An underwater camera on our robot looks down at the work and needs a hood against glare and knocks. The camera is a drum, 76 mm in diameter, tilting about its own axis between two cheeks 136 mm apart; the hood tilts with it.

From that axis, the drum's flat mounting shelf faces outward at 58.5 mm. It has two M4 clearance holes 47.5 mm above the axis and 36 mm either side of the middle. The lens, 18 mm across, ends 46 mm from the axis and looks 48° below the shelf's outward direction. Lights sit around it.

The tilt motor gives 0.5 N m, so keep the hood light. Nothing may rub on the cheeks. One per robot, 60 a year, in fresh water.

Light and folded suggests sheet: 2 mm aluminium 5052-H32, which bends without cracking, then paint. It weighs about 0.12 kg. Even 80 mm from the axis that is under 0.1 N m of the motor's 0.5.

The width is 132 mm, leaving 2 mm at each cheek. The main panel, 92 mm long, lies flat on the shelf and has two 4 mm holes for press-in studs, so no screw heads show outside. Its upper edge folds back by 92° as a brow about 30 mm deep.

The lower edge folds back by 62° into a chin that passes in front of the lens. It stands about 54 mm from the axis, so the lens has nearly 7 mm of air. A window, 28 mm wide and 40 mm high, pierces the middle of the chin and starts 8 mm below the end of the bend. On either side of it are two slots of 28 x 13 mm, one above the other. The lens looks through the window, and the lights shine through the slots and the rest of the window. A slot in front of the lens would be only 13 mm high against the lens's 18 mm, and its edges would cut the picture at top and bottom. The window clears the lens by at least 5 mm all round.

CAD program (build123d, mm):

```python
"""Camera cowl. It tilts with the camera. The visor lies on z = 0 and runs up along y, with the camera's axis at y = 28.5, z = -58.5; in the chin below it, the lens looks through the middle window, and the lights through the slots and the rest of the window."""

import math
from build123d import *

COVER_T = 2
FRONT_SLOPE = 65
CAMERA_W = 136
CAMERA_PLAY = 2
VISOR_L = 92
CHIN_DIP = 37
COWL_STUDS = [(-36, 76), (36, 76)]


def sin(angle):
    return math.sin(math.radians(angle))


def cos(angle):
    return math.cos(math.radians(angle))


def rounded_path(corners, closed=True):
    """Lines through corners (x, y) or (x, y, radius), in the plane z = 0."""
    runs = []
    for k, (x, y, *radius) in enumerate(corners):
        here = Vector(x, y)
        if not radius:
            runs.append([here])
            continue
        a, b = ((Vector(*corners[j % len(corners)][:2]) - here).normalized() for j in (k - 1, k + 1))
        half, r = a.get_angle(b) / 2, radius[0]
        runs.append([here + a * (r * cos(half) / sin(half)), here + (a + b).normalized() * (r / sin(half) - r), here + b * (r * cos(half) / sin(half))])
    edges = []
    for run, following in zip(runs, runs[1:] + runs[:closed]):
        if len(run) == 3:
            edges.append(Edge.make_three_point_arc(*run))
        if (following[0] - run[-1]).length > 1e-6:
            edges.append(Edge.make_line(run[-1], following[0]))
    return Wire(edges)


def outline(*corners):
    """Adds to the sketch a polygon through corners (x, y), rounded where a corner is (x, y, radius)."""
    face = Face(rounded_path(corners))
    add(face if face.normal_at().Z > 0 else -face)


def bend(plane, at, heading, width, angle, t, radius=None):
    """A bend in the sheet that lies on plane: it starts at "at", runs out toward "heading" and folds up by angle.
    Gives the bend's solid and the plane of the flange after it, whose y runs outward."""
    start = Plane(plane.location * Location((*at, 0), (0, 0, heading - 90)))
    middle = t + (radius or t) if angle > 0 else -(radius or t)
    hinge = Axis(start.from_local_coords((0, 0, middle)), start.x_dir * math.copysign(1, angle))
    edge = Face(Wire.make_polygon([start.from_local_coords((x, 0, z)) for x, z in ((-width / 2, 0), (width / 2, 0), (width / 2, t), (-width / 2, t))]))
    return Solid.revolve(edge, abs(angle), hinge), Plane(start.location * Location((0, 0, middle), (angle, 0, 0)) * Pos(0, 0, -middle))


def flange(width, length, corner):
    """Corners of a plain flange that starts at a bend."""
    return (-width / 2, 0), (width / 2, 0), (width / 2, length, corner), (-width / 2, length, corner)


COWL_W = CAMERA_W - 2 * CAMERA_PLAY


def lift(where, z):
    return where * Pos(0, 0, z)


def flip(where, z=0):
    return where * Location((0, 0, z), (180, 0, 0))


def spots(where, points, z=0, under=False):
    return [(flip if under else lift)(where * Pos(*point), z) for point in points]


with BuildPart() as cowl:
    with BuildSketch():
        Rectangle(COWL_W, VISOR_L, align=(Align.CENTER, Align.MIN))
        with Locations(*COWL_STUDS):
            Circle(4 / 2, mode=Mode.SUBTRACT)
    extrude(amount=COVER_T)
    fold, brow = bend(Plane.XY, (0, VISOR_L), 90, COWL_W, -92, COVER_T, 4)
    add(fold)
    with BuildSketch(brow):
        outline(*flange(COWL_W, 26, 2))
    extrude(amount=COVER_T)
    fold, chin = bend(Plane.XY, (0, 0), -90, COWL_W, FRONT_SLOPE - 90 - CHIN_DIP, COVER_T)
    add(fold)
    with BuildSketch(chin):
        outline(*flange(COWL_W, 54, 2))
        with Locations((0, 32)), GridLocations(80, 19, 2, 2):
            SlotOverall(28, 13, mode=Mode.SUBTRACT)
        with Locations((0, 28)):  # clears the whole lens, 18 across
            RectangleRounded(28, 40, 3, mode=Mode.SUBTRACT)
    extrude(amount=COVER_T)

result = cowl.part
```
